- Task: carry a shaker's drive motor and let its belt be tensioned.
- Datum: motor axis at mid-adjustment, on the drive base's top face; +y points to the driven pulley.
- Motor: 50 mm in diameter, 24 mm long, 0.19 kg, shaft up. Its front face stands 21 mm above the base, with a spigot 16 mm in diameter and 2 mm high. Four M3 threads lie on a 40 mm circle, on the x and y axes.
- Base: a 56 mm wide opening lets the motor's lower end through. M4 threads at (±39, ±15).
- Pulley: its underside turns 2.5 mm above the motor's face.
- Belt: pulls towards +y, 26 mm above the base. It needs 3 mm of adjustment either way.
- Motor torque: 0.06 N m.
- Quantity: 1,500 a year.

The motor is taller than the space under its face, so it has to hang through the base. A hat section does this from one strip: a top plate for the motor, two walls and two feet. It is laser cut from 1.5 mm DC01, bent, tumbled and zinc plated.

The walls are 56 mm apart inside, 3 mm clear of the motor on each side. The top plate leaves 1 mm under the pulley. A 16.3 mm hole centres the motor's spigot, with four 3.4 mm holes round it.

The feet make the bracket 92 mm wide. Their four 4.5 mm slots run along y and give 6 mm of travel, 3 mm either way. A 52 mm length along the belt's pull spreads the screws and resists tipping.

CAD program (CadQuery, mm):

```python
"""Motor bracket. A hat section; the motor hangs under it, and the slots set the belt's tension."""

import math
import cadquery as cq

M3_CLEAR, M4_CLEAR = 3.4, 4.5
SHEET = 1
FOOT_H = 12
BEARING_W = 7
BASE_T = 4
SPACER_H = 7
NECK_H = 8
PULLEY_T = 5.5
PULLEY_GAP = 2.5
MOTOR_PCD = 40
SPIGOT_D = 16
BRACKET_T, BRACKET_W, BRACKET_SPAN, BRACKET_L, BRACKET_SLIDE = 1.5, 52, 56, 92, 6
BRACKET_SCREWS = [(x, y) for x in (-39, 39) for y in (-15, 15)]
BOTTOM = FOOT_H + SHEET
BASE_TOP = BOTTOM + BASE_T
STACK = 2 * BEARING_W + SPACER_H
CRANK_Z = BASE_TOP + STACK
WEB_Z = CRANK_Z + NECK_H
PULLEY_Z = WEB_Z - PULLEY_T
MOTOR_Z = PULLEY_Z - PULLEY_GAP


def circle_of(pcd, count, start=90):
    return [(pcd / 2 * math.cos(a), pcd / 2 * math.sin(a)) for a in (math.radians(start + 360 * k / count) for k in range(count))]


MOTOR_SCREWS = circle_of(MOTOR_PCD, 4)

t, x, top = BRACKET_T, BRACKET_SPAN / 2, MOTOR_Z - BASE_TOP + BRACKET_T

bracket_holes = (
    cq.Workplane("XY")
    .circle(SPIGOT_D / 2 + 0.15)
    .pushPoints(MOTOR_SCREWS)
    .circle(M3_CLEAR / 2)
    .pushPoints(BRACKET_SCREWS)
    .slot2D(BRACKET_SLIDE + M4_CLEAR, M4_CLEAR, angle=90)
    .extrude(top)
)

bracket = (
    cq.Workplane("XZ")
    .moveTo(0, top)
    .lineTo(x - t, top)
    .tangentArcPoint((2 * t, -2 * t))
    .lineTo(x + t, 2 * t)
    .tangentArcPoint((t, -t))
    .lineTo(BRACKET_L / 2, t)
    .lineTo(BRACKET_L / 2, 0)
    .lineTo(x + 2 * t, 0)
    .tangentArcPoint((-2 * t, 2 * t))
    .lineTo(x, top - 2 * t)
    .tangentArcPoint((-t, t))
    .lineTo(0, top - t)
    .close()
    .extrude(BRACKET_W / 2, both=True)
    .mirror("YZ", union=True)
    .cut(bracket_holes)
)

result = bracket
```
